Drips must stay out of a motor's terminal box. Please design the seal under its lid.

The lid is flat and screws down metal to metal on the box's rim. Inside the rim is a rebate 1.4 mm deep, whose ledge is 1.5 mm wide all the way round the mouth. The rebate measures 77 × 63 mm, with a 6 × 6 mm notch out of each corner for the screw bosses, and its corners have 2.5 mm radii. The lid's screws stay outside the seal.

The box warms up with the motor and is opened now and then for rewiring, so the seal must go back in and work again. Quantity: 2,000 a year.

The ledge is only 1.5 mm wide. A ring of that width would be a limp strip, hard to lay and easy to lose, so the gasket is a full pad that covers the whole mouth. It keeps its shape in the hand, and the notched outline locates it in the rebate.

Closed-cell foam seals under light screw load and springs back when the box is opened. The pad is 2 mm thick in a 1.4 mm rebate, so closing the lid squeezes its edge by 0.6 mm, or 30%. The lid still lands on the rim, which sets that squeeze whatever the screws' torque.

It is cut from strip on a steel-rule die. The 2.5 mm corner radii suit the bent rule as well as the rebate.

CAD program (CadQuery, mm):

```python
"""Lid gasket."""

import cadquery as cq

BOX_L = 80
BOX_H = 66
BOX_R = 4.5
SKIN = 2.5
BOX_WALL = 3
GASKET_T = 2
GASKET_SEAT = 1.5


def box_mouth(depth, over=0.0):
    """The terminal box's opening between its corner bosses."""
    wall, boss = BOX_WALL - over, 2 * BOX_R - over
    return (
        cq.Workplane("XY")
        .rect(BOX_L - 2 * wall, BOX_H - 2 * boss)
        .extrude(depth)
        .union(
            cq.Workplane("XY")
            .rect(BOX_L - 2 * boss, BOX_H - 2 * wall)
            .extrude(depth)
        )
        .edges("|Z")
        .fillet(SKIN)
    )


gasket = box_mouth(GASKET_T, GASKET_SEAT)

result = gasket
```
